One pinion is to serve two places in a servo's gear train, 40,000 pieces a year. In both it turns on a fixed, hardened 1.5 mm shaft in grease, and is fixed in an aluminium wheel whose web is 1.4 mm thick; the web's hole will be made to suit you.

Measure from the web's face where your teeth begin. In the first place you drive a 33-tooth wheel lying at 3.0 to 5.3 mm, on 9.2 mm centres, with a reduction of 2.75. In the second you drive a 42-tooth wheel at 0.4 to 5.4 mm, on 10.9 mm centres, with a reduction of 3.5. Both are module 0.4, 20 degrees, with shifts of +0.09 and -0.19. A fixed or turning face stands at 5.4 mm each time. The worst load, before friction, is 245 N at the teeth and 0.59 N m through the web. Bear in mind that we can't grind so small a bore after hardening.

Both reductions call for 12 teeth. A shift of +0.45 avoids undercut and suits both centre distances. The root is then 4.16 mm across, which leaves 1.3 mm of steel round the bore.

A face of 5.3 mm reaches the far edge of the first wheel, covers 4.9 mm of the second, and leaves 0.1 mm of end play. At 245 N, 245 / (4.9 x 0.4) is 125 MPa before the form factor, so the pinion is 42CrMo4. It is cut from bar already hardened to about 30 HRC, since a later quench would spoil a bore we can't grind.

The bore is sized to 1.52 mm and the teeth are hobbed on it. They run on through a stub turned down to 5.1 mm, which presses into a toothed hole in the web. The 0.59 N m goes through twelve teeth, not through friction.

The model, in build123d:

```python
"""Tall pinion. Its stub's free end is at z = 0; the web's face, from which the brief measures, is at z = 1.4, and the teeth run upward from there."""

from math import acos, cos, degrees, pi, radians, sin, tan
from typing import NamedTuple
from build123d import *

class Teeth(NamedTuple):
    """Involute teeth, as a hob cuts them."""

    module: float
    count: int
    shift: float
    tip_d: float
    backlash: float = 0

    @property
    def pitch_d(self):
        return self.module * self.count

    @property
    def root_d(self):
        return self.pitch_d - 2 * self.module * (1.25 - self.shift)

    def half_tooth(self, d):
        """Half of the angle, in degrees, that a tooth fills at diameter d."""
        rack = radians(PRESSURE_ANGLE)
        flank = acos(min(1, self.pitch_d * cos(rack) / d))
        at_pitch = (pi / 2 + 2 * self.shift * tan(rack) - self.backlash / self.module) / self.count
        return degrees(at_pitch + tan(rack) - rack - tan(flank) + flank)


LEAD_IN = 0.3
PRESSURE_ANGLE = 20
BACKLASH = 0.03
PINION_TEETH = Teeth(0.4, 12, 0.45, 5.92, BACKLASH)
GEAR_BORE_D = 1.52
PINION_FACE, STUB_L, STUB_D = 5.3, 1.4, 5.1
TOOTH_EDGE = 0.15


def level(z):
    """A sketch plane at height z that faces up."""
    return Plane.XY.offset(z)


def polar(d, angle):
    return d / 2 * cos(radians(angle)), d / 2 * sin(radians(angle))


def tooth_gaps(z, teeth, narrower=0):
    """All gaps of a gear at height z, with a tooth on +x."""
    root_d = teeth.root_d + narrower
    sizes = (root_d, (root_d + teeth.tip_d) / 2, teeth.tip_d + teeth.module / 10)
    half = [180 / teeth.count - teeth.half_tooth(d) - degrees(narrower / 2 / d) for d in sizes]
    with BuildSketch() as gap:
        with BuildLine():
            left = ThreePointArc(*[polar(d, a) for d, a in zip(sizes, half)])
            right = ThreePointArc(*[polar(d, -a) for d, a in zip(sizes, half)])
            ThreePointArc(left @ 0, polar(root_d, 0), right @ 0)
            ThreePointArc(left @ 1, polar(sizes[-1], 0), right @ 1)
        make_face()
    with BuildSketch(level(z)) as gaps:
        with PolarLocations(0, teeth.count, start_angle=180 / teeth.count):
            add(gap.sketch)
    return gaps.sketch


def half_section(*points):
    """A half section from (diameter, height) points, to be revolved about z."""
    with BuildSketch(Plane.XZ) as section:
        with BuildLine():
            Polyline(*[(d / 2, z) for d, z in points], close=True)
        make_face()
    return section.sketch


def pinion_outline(tip_d, face, stub_d, stub_l, lead_in):
    """A pinion's turned outside as (diameter, height); its teeth run on through the stub."""
    return [(stub_d - 2 * lead_in, 0), (stub_d, lead_in), (stub_d, stub_l), (tip_d, stub_l),
            (tip_d, stub_l + face - TOOTH_EDGE), (tip_d - 2 * TOOTH_EDGE, stub_l + face)]


def bore_outline(d, length, lead_in):
    """A bore with a lead-in at each end as (diameter, height), from the top down."""
    return [(d + 2 * lead_in, length), (d, length - lead_in), (d, lead_in), (d + 2 * lead_in, 0)]


teeth = PINION_TEETH
face = PINION_FACE
stub_d = STUB_D
stub_l = STUB_L
lead_in = LEAD_IN

with BuildPart() as pinion:
    revolve(half_section(*pinion_outline(teeth.tip_d, face, stub_d, stub_l, lead_in), *bore_outline(GEAR_BORE_D, stub_l + face, lead_in)), Axis.Z)
    extrude(tooth_gaps(0, teeth), stub_l + face, mode=Mode.SUBTRACT)

result = pinion.part
```
